A tilting fuse carrier, 13.8 mm wide, has a bay for a small lamp that must be closed after the lamp is fitted. The same part has to hold the empty carrier shut with a light click. From the carrier's pivot, forward and up along the fuse, the bay's rim runs through (12.5, 18.3), (3.4, 19.4) and (-4.8, 21.7). The bay runs from -1.9 to 8.9 forward. It widens from 11.2 mm at its floor, 11 up, to 11.4 mm at the rim, between cheeks that thin from 1.3 to 1.2 mm, each with an opening 2.6 mm wide at 4.7 forward, from 13.9 to 15.35 up. A 10.3 mm fuse slides past with its axis at -8.5. The housing's roof is an arc of 28.9 mm about the pivot, with a notch about 1.2 mm deep that stands near -1.9 forward when shut. The carrier swings 67 degrees. The part lies near 500 V, must be V-0, and 300,000 are made a year.

The closing plate and the click spring are moulded as one piece in PA6 V0, which is tough enough to flex at each opening. The plate is 1.2 mm thick, follows the rim and is cut back on an 11.2 mm circle to let the fuse pass.

A tongue 6 mm wide is freed by two 0.5 mm slits and rises to a curl of 1.4 mm radius. The curl's far side is 29.9 mm from the pivot, so the roof presses it down by 1 mm until it springs into the notch. The round curl lets it leave again under a pull.

Two hooks, 0.8 mm thick, drop into the cheeks' openings. They bend about 0.4 mm over a 4.1 mm length, a strain of 1.5 x 0.8 x 0.4/4.1² = 2.9%, which suits a single snap. Small slides in the mould free their barbs.

The part in build123d (millimetres):

```python
"""Cover. Shuts the lamp's bay; its curled tongue clicks into the roof's notch."""

from build123d import *

SIDE = Plane((0, 0, 0), x_dir=(0, -1, 0), z_dir=(-1, 0, 0))
PITCH = 17.8
HALF = PITCH / 2
PLAY = 0.2
WALL = 1.2
ROOM = HALF - 1.8  # from the housing's middle to the inside of its side wall
TOP = 40
FUSE_CAP = 10.3
FUSE_AXIS = -8.5
CARRIER_HALF = ROOM - PLAY
PARTITION = -4.8
DECK_LINE = [(12.5, 18.3), (3.4, 19.4), (PARTITION, 21.7)]
TONGUE_WIDE, TONGUE_ROOT, CURL_AT, CURL = 6, 7.4, (-1.9, 28.45), 1.4
TONGUE_SLIT = 0.5  # the slits are wide enough for the mould's steel
TONGUE = [(8.8, 18.35), (8.8, 19.9), (0.6, 20.9, 7), (-0.6, 28.5), (-2, 28.2), (-0.8, 19.5, 8.4)]
HOOK_AT, HOOK_WIDE, HOOK_THICK, HOOK_CATCH, HOOK_END, BARB = 4.7, 2.4, 0.8, 15.3, 13.9, 0.35
BAY_HALF = CARRIER_HALF - WALL


def shape(corners):
    """A face from its corners; a third number rounds that corner."""
    with BuildSketch() as sketch:
        with BuildLine():
            Polyline([c[:2] for c in corners], close=True)
        make_face()
        for c in corners:
            if len(c) == 3:
                fillet(sketch.vertices().sort_by_distance((*c[:2], 0))[0], c[2])
    return sketch.sketch


def panel(a0, a1, b0, b1):
    return shape([(a0, b0), (a1, b0), (a1, b1), (a0, b1)])


def disc(at, across):
    return Pos(*at) * Face(Wire.make_circle(across / 2))


front, knee, rear = DECK_LINE
with BuildPart() as part:
    with BuildSketch(SIDE):
        add(shape([front, knee, rear, (rear[0] - 0.4, rear[1]), (rear[0] - 0.2, rear[1] + WALL, 0.7),
                   (knee[0], knee[1] + WALL, 20), (front[0], front[1] + WALL)]))
    extrude(amount=CARRIER_HALF, both=True)
    with BuildSketch():
        add(disc((0, -FUSE_AXIS), FUSE_CAP + 0.9))
        add(panel(-TONGUE_WIDE / 2 - TONGUE_SLIT, TONGUE_WIDE / 2 + TONGUE_SLIT, -TONGUE_ROOT, -FUSE_AXIS))
    extrude(amount=TOP, mode=Mode.SUBTRACT)
    with BuildSketch(SIDE):
        add([shape(TONGUE), disc(CURL_AT, 2 * CURL)])
    extrude(amount=TONGUE_WIDE / 2, both=True)
    with BuildSketch(Plane.XZ.offset(HOOK_AT)):
        leg = BAY_HALF - 0.1
        add(shape([(leg - HOOK_THICK, knee[1]), (leg, knee[1]), (leg, HOOK_CATCH), (BAY_HALF + BARB, HOOK_CATCH),
                   (BAY_HALF + BARB, HOOK_CATCH - 0.4), (leg - 0.1, HOOK_END), (leg - HOOK_THICK + 0.1, HOOK_END)]))
        mirror(about=Plane.YZ)
    extrude(amount=HOOK_WIDE / 2, both=True)

result = part.part
```
